Design the top cover of a toy quadcopter, which also steadies the two front propeller cages; flight loads stay in the chassis, so it sees only handling and knocks. Coordinates are x sideways and y aft from the midpoint of the rotors, z from the underside of the front feet: the chassis rim is 17 mm either side at y −17 (z 43.0), 13 mm at y 20 (z 46.7) and 7.6 mm at y 59 (z 48.2), and screws come up from below at (±6.9, −22.7) from z 32 and at (0, 59) from z 47.3. Each front cage ends in an upright 1.6 mm peg at (±49, −49), from z 41.45 to 42.55; the front guard rings, 82 mm across on the same axes, top out at z 34.5, and the rear ones at (±49, 49) at z 48.1. From each front ring a spar runs in under the cover to the front screw on its side, which passes through the spar's end; it is 5.8 mm wide with its top at z 33.4, in which a slot 3.3 mm wide runs along the middle and out at the end, with its floor at z 32 where the screw comes through, and 12.8 mm across two ears, 43.2 mm from the ring's axis, with their top at z 32. A coloured strip 10.6 mm wide and 1 mm thick, with 1.6 mm pegs under it at y −16 and 6, lies along the top as far as y 31, over a button at y 20.3 with a 9.9 mm flange whose underside rests at z 50.6 and moves down 0.9 mm. Volume is 100,000 a year.

The cover has to reach from a narrow body to pegs 49 mm out on each side, so it is a spine with two swept arms, injection moulded in ABS with 0.92 mm flanks. The crown is slightly thicker, because a 0.2 mm groove runs along the tail.

Each arm ends in a 3.6 mm boss with a 1.8 mm hole and a wide lead-in, so that the cage's peg finds it while the cover is lowered. The arms' front walls come down to the front rings and lean 4 degrees, which gives them draft. At the rear, two shelves reach out 0.1 mm above the rings.

The strip lies in a sunk bed with 0.3 mm round it. Below it is a well for the button's flange, with its floor 1.1 mm under the flange, deeper than the stroke. Three bosses take the screws, and ribs inside the rim locate the cover before they are driven.

The model, in build123d:

```python
"""Upper shell."""

from functools import cache
from math import atan2, cos, degrees, hypot, radians, tan
from build123d import *

WALL = 0.9
DRAFT = 0.7  # of ribs, bosses and pins
FAR, ABOVE = 80, 56  # reach of cutting bodies, and a height over the whole body
PILOT_D = 1.1
PILOT_DEPTH = 4.8
BOSS_D, EYE_OUT, SEAT_T = 3.2, 3.6, 1.1  # a boss, an eye, and the plastic under a sunk head
PEG_HOLE = 1.8
ROTOR_AT, REAR_LIFT = 49, 13.6  # drawn level, as it hovers; on the floor it rests 8 degrees nose up
FRONT_TURN, REAR_TURN = 148, 199
ROTORS = {
    "front left": Location((ROTOR_AT, -ROTOR_AT, 0), FRONT_TURN),
    "front right": Location((-ROTOR_AT, -ROTOR_AT, 0), 180 - FRONT_TURN),
    "rear right": Location((-ROTOR_AT, ROTOR_AT, REAR_LIFT), 180 - REAR_TURN),
    "rear left": Location((ROTOR_AT, ROTOR_AT, REAR_LIFT), REAR_TURN),
}
FRONT = list(ROTORS.values())[:2]
RING_OUT = 41
RING_LOW, RING_TOP = 27.2, 34.5
TONGUE_HALF = 2.9
LUG_LOW = 26.05
TONGUE_TOP = 33.4
EAR_LOW, EAR_TOP = 29.8, 32
EAR_R, EAR_SIDE, HEEL_R = 43.2, 4.6, 49.6
CAGE_Z = 40.8
SPOKE_T = 1.3
CAGE_TOP = CAGE_Z + SPOKE_T / 2
SHELL_WALL = 0.92
CROWN = [(-56, 42.7), (0, 51.2), (62, 54.5)]
WING = [(-56, 59.5, 62.5, 41.5), (-48, 50, 54.2, 41.5), (-40, 39.8, 46.2, 41.5), (-31, 29.3, 37, 41.5),
        (-22, 19.5, 28, 42.3), (-15, 13.7, 22, 43.3), (-8, 11.1, 18, 44.2), (0, 10, 15.9, 45),
        (10, 9.1, 14.5, 45.8), (20, 8.3, 13.4, 46.7), (30, 7.5, 12.2, 47.8), (40, 6.7, 10.2, 48.2),
        (50, 5.7, 8.9, 48.2), (60, 4.8, 8.3, 48.2), (70, 3.8, 7.7, 48.2)]
RIM_LAND, FLANK_BLEND, ARM_BLEND = 0.6, 1.5, 0.65
TAIL_BREAK, TAIL_END, TAIL_R, TAIL_BLEND = 61.5, 68.5, 5, 7
GROOVE_W, GROOVE_DEPTH = 0.7, 0.2
ARM_APEX, ARM_SWEEP, ARM_Z = -19.6, 35.5, 45  # the arms' front walls, as a V at that height
ARM_LEAN, ARM_TIP, ARM_TIP_R = 4, 48.8, 4.9
ARM_WEB = [(16.2, RING_TOP + 0.1), (16.8, 38.4), (18.6, 40.7), (23, 41.7)]  # (x, z) where an arm comes down on its ring
CREASE_Y, NOSE_Y = -24.7, -48.2
NOSE_Z, NOSE_LOW, NOSE_HALF = 34, 31.5, 6.2
NOSE_CHEEK = (10.8, -30, 34.7)
LAND_FROM, LAND_TOP = (8.2, -39), RING_TOP + 0.3  # each cheek runs out in a land that meets the front ring
STRIP_HALF, STRIP_END, STRIP_GAP = 5.3, 31, 0.3
STRIP_SUNK, STRIP_PEGS = 0.9, (6, -16)
BUTTON_Y = 20.3
BUTTON_D = 8
BUTTON_TRAVEL = 0.9
BUTTON_SPARE = 0.2
BUTTON_FLANGE, BUTTON_STEM, FLANGE_LOW = 9.9, 2, 50.6
WELL_FLOOR, WELL_WALL = FLANGE_LOW - BUTTON_TRAVEL - BUTTON_SPARE, 1.2
SHELF_FROM, SHELF_TO, SHELF_R, SHELF_T = 25, 43, 39.4, 1.2  # the tail's flanks run out over the rear rings
SHELF_LOW = RING_TOP + REAR_LIFT + 0.1
RIM_RIBS = [(0, 14.3), (20, 12.05), (50, 6.8)]  # (y, x) of ribs that locate the shell inside the hull's rim
TAIL_SCREW = (0, 59)
TAIL_SEAT = 46.2
BOARD_Z, BOARD_T = 41.8, 0.8
BOARD_TOP = BOARD_Z + BOARD_T


def both(x, y):
    return [(x, y), (-x, y)]


def ear(rotor, side):
    """Where a screw of that rotor's spar stands, in plan: in an ear, or with side 0 in the tongue's heel."""
    at = (rotor * Pos(EAR_R if side else HEEL_R, side * EAR_SIDE)).position
    return at.X, at.Y


FRONT_HEELS = [ear(rotor, 0) for rotor in FRONT]  # the shell's front screws pass through these


def post(d, low, top, draft=DRAFT, at=(0, 0)):
    """A round boss or pin, d across at top; it widens toward low, which may be the higher end."""
    height = abs(top - low)
    plane = Plane((*at, low), z_dir=(0, 0, 1 if top > low else -1))
    if not draft:
        return Solid.make_cylinder(d / 2, height, plane)
    return Solid.make_cone(d / 2 + height * tan(radians(draft)), d / 2, height, plane)


def pilot(mouth, end, at):
    """A drafted hole for a thread-forming screw, of its size halfway down."""
    draft = 0.55
    return post(PILOT_D - abs(end - mouth) * tan(radians(draft)), mouth, end, draft, at)


def round_corners(sketch, corners):
    """Fillets the vertex nearest each (point, radius) of a sketch being built."""
    for corner, radius in corners:
        fillet(sketch.vertices().sort_by_distance((*corner, 0))[0], radius)


def lead_in(d, z, way, at=(0, 0), size=0.25):
    """The chamfer at the mouth of a bore that runs from z toward way."""
    return Solid.make_cone(d / 2 + size, d / 2 - size, 2 * size, Plane((*at, z), z_dir=(0, 0, way)))


def drawn_out(curve, corners, radius=0):
    """A curve at x = -FAR, rounded at its end, closed through corners of (y, z) and drawn out to the other side."""
    rest = Wire.make_polygon([curve @ 1, *[(-FAR, y, z) for y, z in corners], curve @ 0], close=False)
    side = Face(Wire([curve, *rest.edges()]))
    if radius:
        side = side.fillet_2d(radius, side.vertices().sort_by_distance(curve @ 1)[:1])
    return Solid.extrude(side, (2 * FAR, 0, 0))


def across(points):
    """A polygon of (y, z), drawn out to both sides."""
    return Solid.extrude(Face(Wire.make_polygon([(-FAR, y, z) for y, z in points])), (2 * FAR, 0, 0))


CROWN_ARC = Edge.make_three_point_arc(*[(0, y, z) for y, z in CROWN])


def crown_z(y):
    centre = CROWN_ARC.arc_center
    return centre.Z + (CROWN_ARC.radius ** 2 - (y - centre.Y) ** 2) ** 0.5


def below_rim(lift=0.0):
    """All that lies under the seam between the two shells."""
    seam = Edge.make_spline([(-FAR, y, z + lift) for y, _, _, z in WING], [(0, 1, 0), (0, 1, 0)])
    return drawn_out(seam, [(FAR + 20, (seam @ 1).Z), (FAR + 20, 0), (-FAR, 0), (-FAR, (seam @ 0).Z)])


@cache
def crown(depth):
    """All that lies under the crown and ahead of the tail's slope, depth further in."""
    front, rear = CROWN[0][0] - 2, TAIL_END + 2
    arc = Edge.make_three_point_arc(*[(-FAR, y, crown_z(y) - depth) for y in (front, 0, TAIL_BREAK - 0.3 * depth)])
    return drawn_out(arc, [(rear - 0.7 * depth, WING[-1][3] + 0.1 - 0.8 * depth), (rear, 20), (front, 20)], TAIL_BLEND - depth)


NOSE_SLOPE = (crown_z(CREASE_Y) - NOSE_Z) / (CREASE_Y - NOSE_Y)


def nose_z(y, depth=0.0):
    return NOSE_Z + (y - NOSE_Y) * NOSE_SLOPE - depth * hypot(1, NOSE_SLOPE)


@cache
def spine(depth):
    """All that lies under both the crown and the nose's slope."""
    front = NOSE_Y + depth
    top = nose_z(0, depth)
    return crown(depth) & across([(front - 0.1, 25), (front, nose_z(front, depth)), (0, top), (FAR, top), (FAR, 25)])


def vee(inset):
    """All that lies ahead of the two arms, inset into their front walls."""
    def level(z):
        apex = ARM_APEX + (inset + (z - ARM_Z) * tan(radians(ARM_LEAN))) / cos(radians(ARM_SWEEP))
        return Wire.make_polygon([(0, apex, z), *[(x, apex - FAR * tan(radians(ARM_SWEEP)), z) for x in (-FAR, FAR)]])
    return Solid.make_loft([level(NOSE_LOW - 3), level(60)], ruled=True)


def arm_web():
    """The arms' front walls below the rim, as seen from the front."""
    with BuildPart() as web:
        with BuildSketch(Plane.XZ):
            with BuildLine():
                Spline(*ARM_WEB)
                Polyline(ARM_WEB[-1], (ARM_WEB[-1][0], 43), (0, 43), (0, ARM_WEB[0][1]), ARM_WEB[0])
            make_face()
            mirror(about=Plane.YZ)
        extrude(amount=FAR, dir=(0, -1, 0))
    return web.part


def wing_outline(inset):
    """The plan that rounds the tail and the arms' tips."""
    tail = WING[-2][2] - 0.2
    with BuildSketch() as plan:
        Polygon((0, -FAR), (FAR, -FAR), (FAR, 50), (tail + 3 - inset, 50), (tail - 0.9 - inset, TAIL_END - inset),
                (0, TAIL_END - inset), align=None)
        round_corners(plan, [((tail, TAIL_END), TAIL_R - inset)])
        with Locations(Location((ARM_TIP, -ARM_TIP), -40)):
            Rectangle(30, 30, align=(Align.MIN, Align.CENTER), mode=Mode.SUBTRACT)
            Circle(ARM_TIP_R - inset)
        mirror(about=Plane.YZ)
    return plan.sketch


def wing_section(k, inset):
    """A flat crown between two sloping flanks, which end in an upright land at the rim."""
    y, top, low, z = WING[k]
    before, after = WING[max(k - 1, 0)], WING[min(k + 1, len(WING) - 1)]
    sweep, knee = (after[2] - before[2]) / (after[0] - before[0]), z + RIM_LAND
    lean = (low - top) / max(crown_z(y) - knee, 1.5)
    flank = lambda height: (low - lean * (height - knee) - inset * hypot(1, sweep, lean), height)
    if inset > RIM_LAND:
        side = [flank(z - 1), flank(crown_z(y) + 0.5)]
    else:
        side = [(low - inset * hypot(1, sweep) + 0.03, z - 1), flank(knee), flank(crown_z(y) + 0.5)]
    return Wire.make_polygon([(x, y, z) for x, z in side] + [(-x, y, z) for x, z in side[::-1]])


@cache
def wing(inset):
    """Spine and arms in one loft; the outer one has its edges blended."""
    tips = [Vector(x, y, crown_z(y)) for x, y in both(ARM_TIP, -ARM_TIP)]
    with BuildPart() as body:
        crown_edges = lambda: body.faces().filter_by(GeomType.CYLINDER).sort_by(SortBy.AREA)[-1].edges()
        add(Solid.make_loft([wing_section(k, inset) for k in range(len(WING))]))
        add(crown(1.2 * inset), mode=Mode.INTERSECT)  # thicker than the flanks, for its groove
        add(vee(inset), mode=Mode.SUBTRACT)
        if not inset:
            fillet(crown_edges().filter_by(lambda edge: -ROTOR_AT < edge.center().Y < CREASE_Y), ARM_BLEND)
            fillet(crown_edges().sort_by(SortBy.LENGTH)[-2:], FLANK_BLEND)
        extrude(wing_outline(inset), amount=FAR, dir=(0, 0, 1), mode=Mode.INTERSECT)
        if not inset:
            fillet([crown_edges().sort_by_distance(tip + Vector(tip.X, tip.Y, 0) * 0.08)[0] for tip in tips], ARM_BLEND)
    return body.part


@cache
def nose(inset, depth, low):
    """The wedge between the arms, with its two sloping cheeks."""
    tip, cheek = Vector(NOSE_HALF, NOSE_Y, NOSE_Z), Vector(NOSE_CHEEK)
    crease = Vector(NOSE_HALF, CREASE_Y, crown_z(CREASE_Y))
    normal = (cheek - tip).cross(crease - tip).normalized()
    spread = (cheek.X - tip.X) / (cheek.Y - tip.Y)
    with BuildPart() as wedge:
        with BuildSketch(Plane.XY.offset(low)):
            with Locations((0, NOSE_Y - 1)):
                Trapezoid(2 * (NOSE_HALF + 32 * spread + 0.1 - inset), 33, 90 - degrees(atan2(spread, 1)),
                          rotation=180, align=(Align.CENTER, Align.MAX))
        extrude(amount=20, taper=1)
        add(spine(depth), mode=Mode.INTERSECT)
        for side in (1, -1):
            at, way = tip - normal * inset, normal
            split(bisect_by=Plane((side * at.X, at.Y, at.Z), z_dir=(side * way.X, way.Y, way.Z)), keep=Keep.BOTTOM)
    return wedge.part


def strip_plan(more):
    with BuildSketch() as plan:
        with Locations((0, STRIP_END - STRIP_HALF)):
            Circle(STRIP_HALF + more)
            Rectangle(2 * (STRIP_HALF + more), FAR, align=(Align.CENTER, Align.MAX))
    return Solid.extrude(plan.face(), (0, 0, FAR))


def tongue_room(rotor, top):
    """Room for a spar's tongue and, higher up, for its ears."""
    with BuildPart() as room:
        for low, half in ((LUG_LOW - 0.15, TONGUE_HALF + 0.15), (EAR_LOW, EAR_SIDE + EYE_OUT / 2 + 0.2)):
            with BuildSketch(Plane.XY.offset(low)):
                with Locations((RING_OUT, 0)):
                    Rectangle(8.6, 2 * half)
            extrude(amount=top - low, taper=-DRAFT)
    return rotor * room.part


SHELL_BOSSES = [(at, EAR_TOP) for at in FRONT_HEELS] + [(TAIL_SCREW, TAIL_SEAT + SEAT_T)]


def shell_posts():
    """Screw bosses, the walls that close the body over the front spars, and the ribs that locate it."""
    posts = [post(BOSS_D, ABOVE, low, at=at) for at, low in SHELL_BOSSES]
    for rotor, side in zip(FRONT, (-1, 1)):
        with BuildPart() as wall:
            with BuildSketch(Plane.XY.offset(TONGUE_TOP + 0.2)):
                with Locations((RING_OUT + 0.5, side * 2.3)):
                    Rectangle(WALL, 8.6)
            extrude(amount=16, taper=-0.6)
        posts.append(rotor * wall.part)
    for y, x in RIM_RIBS:
        z = rim_z(y)
        with BuildPart() as rib:
            with BuildSketch(Plane.XZ.offset(-y)):
                Polygon((x - 1.7, z - 1.3), (x - 0.8, z - 1.3), (x, z + 0.1), (x + 2.5, z + 0.1), (x + 2.5, ABOVE), (x - 1.9, ABOVE), align=None)
                mirror(about=Plane.YZ)
            extrude(amount=0.6, both=True)
        posts += rib.solids()
    return posts


def flange_plan(play):
    """The button's flange, whose flat keeps the sign upright."""
    with BuildSketch() as plan:
        Circle(BUTTON_FLANGE / 2 + play)
        with Locations((0, -BUTTON_D / 2 - 0.3 - play)):
            Rectangle(BUTTON_FLANGE, 2, align=(Align.CENTER, Align.MAX), mode=Mode.SUBTRACT)
    return plan.sketch


def button_well(wall=0.0):
    """The room for the flange under the strip, or with a wall the cup round it."""
    with BuildPart() as well:
        extrude(Pos(0, BUTTON_Y, WELL_FLOOR - wall) * flange_plan(0.2 + wall), amount=ABOVE - WELL_FLOOR, taper=-DRAFT)
    return well.part


def ring_room(more=0.0):
    """What the two rear rings take up, with their play."""
    return [post(2 * RING_OUT + 0.2, RING_LOW + REAR_LIFT, SHELF_LOW + more, 0, at) for at in both(ROTOR_AT, ROTOR_AT)]


def shelves():
    """From each flank out over the rear ring, as far as the foot of the cage."""
    with BuildPart() as shelf:
        with BuildSketch(Plane.XY.offset(SHELF_LOW + SHELF_T)):
            Polygon((0, SHELF_FROM), (20, SHELF_FROM), (20, SHELF_TO), (0, SHELF_TO), align=None)
            with Locations((ROTOR_AT, ROTOR_AT)):
                Circle(SHELF_R, mode=Mode.SUBTRACT)
            fillet(vertices().sort_by(Axis.X)[-1], 0.6)
        extrude(amount=-3)
        mirror(about=Plane.YZ)
        add(ring_room(), mode=Mode.SUBTRACT)
    return shelf.part


def lands():
    """Between the nose's cheeks and the front rings, over the spars' forward ears."""
    with BuildPart() as land:
        with BuildSketch(Plane.XY.offset(NOSE_LOW)):
            Polygon(*both(*LAND_FROM)[::-1], *both(ARM_WEB[0][0] + 2, ARM_APEX), align=None)
            with Locations(*both(ROTOR_AT, -ROTOR_AT)):
                Circle(RING_OUT + 0.1, mode=Mode.SUBTRACT)
        extrude(amount=LAND_TOP - NOSE_LOW)
    return land.part & vee(SHELL_WALL / 2)


@cache
def make_upper_shell():
    bed = strip_plan(STRIP_GAP + WALL) - spine(STRIP_SUNK + WALL)
    with BuildPart() as shell:
        # spine, arms and shelves, the arms' front walls, which come down on the rings, and the nose
        add((wing(0) + shelves()) - below_rim())
        add([arm_web() & (vee(SHELL_WALL) - vee(0)), nose(0, 0, NOSE_LOW) & vee(SHELL_WALL), lands()])
        add([wing(SHELL_WALL) - bed, nose(SHELL_WALL, STRIP_SUNK + WALL, NOSE_LOW - 1)], mode=Mode.SUBTRACT)
        add([tongue_room(rotor, TONGUE_TOP + 0.2) for rotor in FRONT], mode=Mode.SUBTRACT)

        # bosses, the button's well, and sockets for the front cages' pegs
        add([body & shell_core() for body in shell_posts()])
        add(button_well(WELL_WALL) & spine(STRIP_SUNK + WALL / 2))
        for x, y in both(ROTOR_AT, -ROTOR_AT):
            add(post(EYE_OUT, crown_z(y) - 0.6, CAGE_TOP, 0, (x, y)))
            add(post(PEG_HOLE, CAGE_TOP, crown_z(y) - SHELL_WALL - 0.1, 0, (x, y)), mode=Mode.SUBTRACT)
            add(lead_in(PEG_HOLE, CAGE_TOP, 1, (x, y), 0.45), mode=Mode.SUBTRACT)
        add([pilot(low, low + PILOT_DEPTH, at) for at, low in SHELL_BOSSES], mode=Mode.SUBTRACT)

        # bed of the strip, the groove along the tail, and the holes
        groove = Solid.make_box(GROOVE_W, TAIL_END - STRIP_END, 20, Plane((-GROOVE_W / 2, STRIP_END, 50.5)))
        add([strip_plan(STRIP_GAP) - spine(STRIP_SUNK), groove - crown(GROOVE_DEPTH)], mode=Mode.SUBTRACT)
        holes = [(BUTTON_STEM + 0.7, BUTTON_Y), *[(PEG_HOLE, y) for y in STRIP_PEGS]]
        add([button_well(), *[post(d, BOARD_TOP, ABOVE, 0, (0, y)) for d, y in holes]], mode=Mode.SUBTRACT)
    return shell.part


@cache
def shell_core():
    """All that lies under the middle of the shell's wall."""
    half = SHELL_WALL / 2
    under = Solid.make_box(44, 100, 26, Plane((-22, -32, 20))) & below_rim(-0.5)
    return wing(half) + (under - vee(half)) + nose(half, STRIP_SUNK + WALL / 2, NOSE_LOW - 1)


def rim_z(y):
    a, b = next((a, b) for a, b in zip(WING, WING[1:]) if y <= b[0])
    return a[3] + (b[3] - a[3]) * (y - a[0]) / (b[0] - a[0])


result = make_upper_shell()
```
